This link turns a crank's motion into the swing of a fin ray. The robot's fins use 540 of them a year.

Take the crank disc's centre as datum. The disc is 20.7 mm in diameter and 5.4 mm wide, with a 24 mm flange on one side. It circles 5 mm round the shaft, and everything further than 19 mm from the shaft belongs to other parts, except toward the ray. There, 22.3 mm from the datum, is a fixed 3 mm steel pin in a fork with a 5.4 mm gap; the fork's floor is 6 mm from the pin's centre and reaches 3.5 mm from it toward the disc. As the crank turns, the link leans up to 26.5° toward that floor.

A held ray loads the link with 120 N, push or pull. It runs at up to 180 rpm, under water and without lubricant.

Both ends are plain bearings that run wet, so I make the whole link of acetal, which slides on nylon and steel without separate bushes and hardly swells. It is a flat shape, 5 mm thick, milled from sheet. Cutting both eyes in one set-up keeps their 22.3 mm distance and makes them parallel.

The large eye is bored 21 mm for 0.3 mm of play on the printed disc. Its outside is 26 mm, so it sweeps 13 + 5 = 18 mm from the shaft, inside the 19 mm allowed. The small eye is 3.1 mm in a 7 mm end, which clears the fork's floor by 2.5 mm while the link is square to the fork. At full lean the floor's edge is 6 × cos 26.5° - 3.5 × sin 26.5° = 3.8 mm from the link's centre line, so the 7 mm neck passes it by only 0.3 mm and must not be made wider.

Pulled with 120 N, the small eye's sides see 120 / ((7 - 3.1) × 5) = 6 MPa. Radii of 3.5 mm blend the short neck into the ring. The 5 mm thickness leaves 0.4 mm in the fork.

The model, in CadQuery:

```python
"""Connecting rod, lying flat: the disc's centre is at (0, 0, 2.5), and the pin lies toward +x."""

import cadquery as cq

ROD_L = 22.3
ROD_T = 5
ROD_BORE = 21
ROD_OD = 26
ROD_EYE_BORE = 3.1
ROD_EYE_D = 7

arm = (
    cq.Workplane("XY")
    .center(ROD_L / 2, 0)
    .slot2D(ROD_L + ROD_EYE_D, ROD_EYE_D)
    .extrude(ROD_T)
)

rod = (
    cq.Workplane("XY")
    .circle(ROD_OD / 2)
    .extrude(ROD_T)
    .union(arm)
    .edges("|Z")
    .edges(cq.selectors.BoxSelector((1, -ROD_EYE_D, -1), (ROD_OD / 2, ROD_EYE_D, ROD_T + 1)))
    .fillet(3.5)
    .faces(">Z")
    .workplane(origin=(0, 0, 0))
    .hole(ROD_BORE)
    .pushPoints([(ROD_L, 0)])
    .hole(ROD_EYE_BORE)
)

result = rod
```
